The craft's control and power electronics, about 2 kg, ride on one tray inside a sealed tube of 190 mm bore. Datum: the end cap's inner face, on the tube's axis.

The cap takes M5 screws at y ±15 and ±45, 17 mm below the axis. Around that face is a recess 154 mm across and 28 mm deep, which the tray must enter. The far end bolts to a disc on the two ±45 positions, at most 650 mm away.

To mount:
- two motor controllers, 90 × 50; their heat must go to the cap
- power board, 150 × 110, on six M3 pillars, pitch 70 × 100
- contactor, 64 × 46, and fuse, 64 × 36
- diode module, 64 × 46, and converter, 70 × 46
- autopilot and network switch, 80 × 48 each
- computer, 100 × 100

The boxed units have two M4 threads underneath, 44 mm apart lengthwise. Twelve a year.

The tray is also the heat path, so it is aluminium, and thick: 5 mm of 5052, laser cut with both ends bent up. Holes smaller than the sheet's thickness are drilled.

Its top lies 43 mm below the axis, which leaves the wide part of the bore for the units. The width is 116 mm. The lower corners are then 75 mm from the axis and just enter the recess, whose radius is 77. That still takes two 50 mm controllers side by side, or the 110 mm board.

The controllers' holes come first, next to the cap. Their heat crosses the 36 mm lip, whose flat face is drawn against the cap by four screws. The board, switchgear, small units and computer follow in a row, which fills the 640 mm length.

The far lip has the same holes, so one hole pattern serves both ends.

The part in OpenSCAD (millimetres):

```openscad
// Tray. Carries the electronics on thermal paste. Its lip leads the controllers' heat into the wetted cap; a fan on the far disc takes the rest to the wetted tube.
//
// x runs from the cap's inner face; z = 0 is the tray's top, 43 mm below the tube's axis.

$fn = 96;
eps = 0.01;

SIDES = [1, -1];  // the two screws of a unit, either way from its middle
CLEAR = [[3, 3.4], [4, 4.5], [5, 5.5]];
TRAY = [640, 116];
TRAY_TOP = -43;
TRAY_T = 5;
TRAY_BEND = 8;
TRAY_LIP = 36;
TRAY_SCREWS = [for (y = [45, -45, 15, -15]) [y, -17]];
UNITS = [  // places on the tray, which runs from the end cap
    [75, -29], [75, 29],  // Motor controller
    [312, 30],            // Contactor
    [312, -30],           // Main fuse
    [392, -30],           // Ideal diode
    [470, -30],           // Converter
    [388, 30],            // Autopilot
    [472, 30],            // Network switch
    [566, 0],             // Computer
];
UNIT_PITCH = 44;
BOARD_X = 201;
BOARD_HOLES = [for (x = [-70, 0, 70], y = [-50, 50]) [x, y]];

UNIT_SCREWS = [for (p = UNITS, k = SIDES) [p.x + k * UNIT_PITCH / 2, p.y]];
TRAY_HOLES = concat(
    [for (p = UNIT_SCREWS) [p.x, p.y, lookup(4, CLEAR)]],
    [for (p = BOARD_HOLES) [BOARD_X + p.x, p.y, lookup(3, CLEAR)]]
);

length = TRAY.x;
width = TRAY.y;
t = TRAY_T;

// A trough's profile, with bends of radius r at the bottom.
module trough(r, top) {
    inset = TRAY_BEND + t;
    hull() {
        for (x = [inset, length - inset])
            translate([x, TRAY_BEND]) circle(r);
        translate([inset - r, TRAY_BEND])
            square([length - 2 * (inset - r), top - TRAY_BEND]);
    }
}

module section() {
    difference() {
        trough(TRAY_BEND + t, TRAY_LIP);
        trough(TRAY_BEND, TRAY_LIP + eps);
    }
}

difference() {
    rotate([90, 0, 0])
        linear_extrude(width, center = true)
            section();

    for (h = TRAY_HOLES)
        translate([h[0], h[1], -t - eps])
            cylinder(d = h[2], h = t + 2 * eps);

    for (s = TRAY_SCREWS)
        translate([-eps, s[0], s[1] - TRAY_TOP])
            rotate([0, 90, 0])
                cylinder(d = lookup(5, CLEAR), h = length + 2 * eps);
}
```
